The mouth of a crane's boom tube needs thick sides to hold the screwed plugs that guide the next section. The tube is 160 mm high and 100 mm wide with 4 mm walls, and its mouth slants 30°, with the top set back. From the point where the mouth crosses the tube's centre line, each side has one M20 × 1.5 plug 50 mm up and 76.9 mm back, and another 40.9 mm down and 24.4 mm back. Plates 7.94 mm thick cover the tube's top and bottom and must be joined at their edges. A plug pushes outwards with up to 5 kN when the boom slews hard. There are four of these pieces to a boom, 600 a year, all outdoors.

A 4 mm tube wall can't hold an M20 thread, so each plug gets a plate of 7.94 mm S355 welded on outside. That gives 5.3 turns of thread. Taking half the thread's cylinder as metal, the shear is 5,000 / (π × 20 × 7.94 / 2) = 20 MPa.

One laser-cut shape serves all four places. It is a parallelogram 84 mm long and 84.9 mm high, with its ends at the mouth's 30° slant. The lower one is the same plate moved 90.9 mm down and 52.5 mm forwards along the slant, which is why the plugs sit where they do. The 6 mm gap between the two plates leaves room to weld both to the tube.

The outer edge reaches 7.94 mm past the tube's face, level with the top or bottom plate, so the corner can be welded along its whole length. Corners have a 2 mm radius.

CAD program (CadQuery, mm):

```python
"""Base collar side, drawn as the upper plate.

The origin is the boom's pivot: x runs forwards along the boom, y up (the functions' z).
The mouth crosses the tube's centre line at x = 1395, y = 172.
"""

import math
import cadquery as cq

T8 = 7.94
BOOM_Z = 172
MITRE = 30
SECTIONS = {"base": (160, 100, 105, 1395), "middle": (140, 80, 125, 1485), "tip": (120, 60, 215, 1550)}  # height, width, tail, mouth
COLLAR_WIDTH = 84
COLLAR_SEAM = 6
PLUG_BACK = 48
SIDE_PLUG_Z = {"base": 50, "middle": 44}
PLUG_D = 20


def mouth(section, z):
    """Where a section's slanted mouth lies at height z."""
    return SECTIONS[section][3] - (z - BOOM_Z) * math.tan(math.radians(MITRE))


def boom_face(section, side):
    """Height of a section's top (1) or bottom (-1)."""
    return BOOM_Z + side * SECTIONS[section][0] / 2


def collar_halves(section):
    """Shifts of the upper and the lower plate on a collar's side; a weld gap lies between them."""
    drop = SECTIONS[section][0] / 2 + T8 + COLLAR_SEAM / 2
    return [(0, 0), (drop * math.tan(math.radians(MITRE)), -drop)]


def side_plugs(section):
    z = BOOM_Z + SIDE_PLUG_Z[section]
    return [(mouth(section, z) - PLUG_BACK + dx, z + dz) for dx, dz in collar_halves(section)]


section = "base"

low, high = BOOM_Z + COLLAR_SEAM / 2, boom_face(section, 1) + T8
result = (
    cq.Workplane("XY")
    .polyline([
        (mouth(section, low) - COLLAR_WIDTH, low),
        (mouth(section, low), low),
        (mouth(section, high), high),
        (mouth(section, high) - COLLAR_WIDTH, high),
    ])
    .close()
    .extrude(T8)
    .edges("|Z")
    .fillet(2)
    .faces(">Z")
    .workplane(origin=(0, 0, 0))
    .pushPoints(side_plugs(section)[:1])
    .hole(PLUG_D)
)
```
